Design the driven half of a split pinion that turns a camera crane without play. It sits on a 14 mm gearbox shaft with a 5 mm key, and meshes with a wheel of module 2, 180 teeth and 12 mm face, 210 mm away. The plane between the halves lies at the wheel's mid-height. Below that plane, a loose half 7.9 mm thick turns on a bush of 24 mm bore, which this part must carry, and a washer, screwed to the shaft's end 7.5 mm below the plane, closes the stack. The shaft's shoulder lies 8 mm above the plane. Three coil springs, 6 mm across and 13 mm long when fitted, lie in that plane at 19 mm radius and wind the halves apart. Peak torque is 11 N m, and the springs add 100 N at the teeth. It runs in grease; twelve are made a year.

A 6:1 ratio at 210 mm centres means 30 teeth on a 60 mm pitch circle. The toothed part is 8 mm thick, of which 6 mm meets the wheel. Peak torque gives 367 N at the teeth; with the springs, bending is about 467 / (6 × 2 × 0.36) = 108 MPa, which C45 carries easily.

A hub 24 mm across and 8 mm long goes on below the teeth for the loose half's bush. It leaves that half 0.1 mm of end play, so the washer cannot clamp it. The 14 mm bore and keyway run through all 16 mm.

Three pockets, 3.2 mm deep, hold just over half of each spring; the loose half covers the rest. They stop about 3 mm inside the tooth roots. The piece is turned with its hub and reamed, then the keyway is broached and the teeth are hobbed. The pockets are milled last, set from a tooth to within 0.05 mm of the model: at a chance angle they could lie 2 mm off those of the loose half, and the springs would not push as reckoned.

The model, in CadQuery:

```python
"""Swing pinion. The keyed half; the loose half rides on its hub, in a bush."""

import math
import cadquery as cq

SWING_MODULE = 2
PINION_TEETH = 30
SWING_BACKLASH, PINION_KEYWAY = 0.08, (5, 9.3)  # DIN 6885 keyway: width, and its floor from the axis
PINION_T = 8
PINION_HUB = 24
SCISSOR_R, SCISSOR_ANGLES, SCISSOR_WIND, SCISSOR_POCKET = 19, (60, 180, 300), 0.2, (9.2, 3.2)  # its springs; the gear winds them on by SCISSOR_WIND
COIL_FITTED = 13
GEARBOX_SHAFT = 14
LEAD_IN = 0.5
FIT = 0.03


def polar(r, angle):
    return r * math.cos(math.radians(angle)), r * math.sin(math.radians(angle))


def gear(module, teeth, backlash):
    """An involute gear of 20 degrees, with a tooth on +x."""
    pitch = module * teeth / 2
    base, root, tip = pitch * math.cos(math.radians(20)), pitch - 1.25 * module, pitch + module
    involute = lambda r: math.degrees(math.sqrt((r / base) ** 2 - 1) - math.acos(base / r))
    half = lambda r: math.degrees((math.pi * module / 2 - backlash) / 2 / pitch) + involute(pitch) - involute(max(r, base))
    step = 360 / teeth
    outline = cq.Workplane("XY").moveTo(*polar(root, -half(root)))
    for k in range(teeth):
        at = k * step
        outline = (
            outline
            .threePointArc(polar(pitch, at - half(pitch)), polar(tip, at - half(tip)))
            .threePointArc(polar(tip, at), polar(tip, at + half(tip)))
            .threePointArc(polar(pitch, at + half(pitch)), polar(root, at + half(root)))
            .lineTo(*polar(root, at + step - half(root)))
        )
    return outline.close()


SCISSOR_TURN = math.degrees((2 * SWING_BACKLASH - 0.02) / (SWING_MODULE * PINION_TEETH))  # each half turns so far, onto its own flank of the gear

pinion = gear(SWING_MODULE, PINION_TEETH, SWING_BACKLASH).extrude(PINION_T)

# its springs push it counter-clockwise; their pockets lie in its lower face
width, depth = SCISSOR_POCKET
pocket = (
    cq.Workplane("XY")
    .box(width, COIL_FITTED + SCISSOR_WIND, depth, centered=(True, True, False))
    .edges("|Z").fillet(1.6)
    .translate((SCISSOR_R, -SCISSOR_WIND / 2, 0))
)
for angle in SCISSOR_ANGLES:
    pinion = pinion.cut(pocket.rotate((0, 0, 0), (0, 0, 1), angle - SCISSOR_TURN))

hub = (
    cq.Workplane("XY")
    .circle((PINION_HUB - FIT) / 2)
    .extrude(-PINION_T)
    .edges("<Z").chamfer(LEAD_IN)
)

# the bore, with a lead-in at the top
pinion = (
    pinion.union(hub)
    .faces(">Z").workplane(origin=(0, 0, 0))
    .hole(GEARBOX_SHAFT)
    .edges(cq.selectors.NearestToPointSelector((0, 0, PINION_T)))
    .chamfer(LEAD_IN)
)

keyway = cq.Workplane("XY").box(*PINION_KEYWAY[::-1], 2 * PINION_T, centered=(False, True, True))

result = pinion.cut(keyway)
```
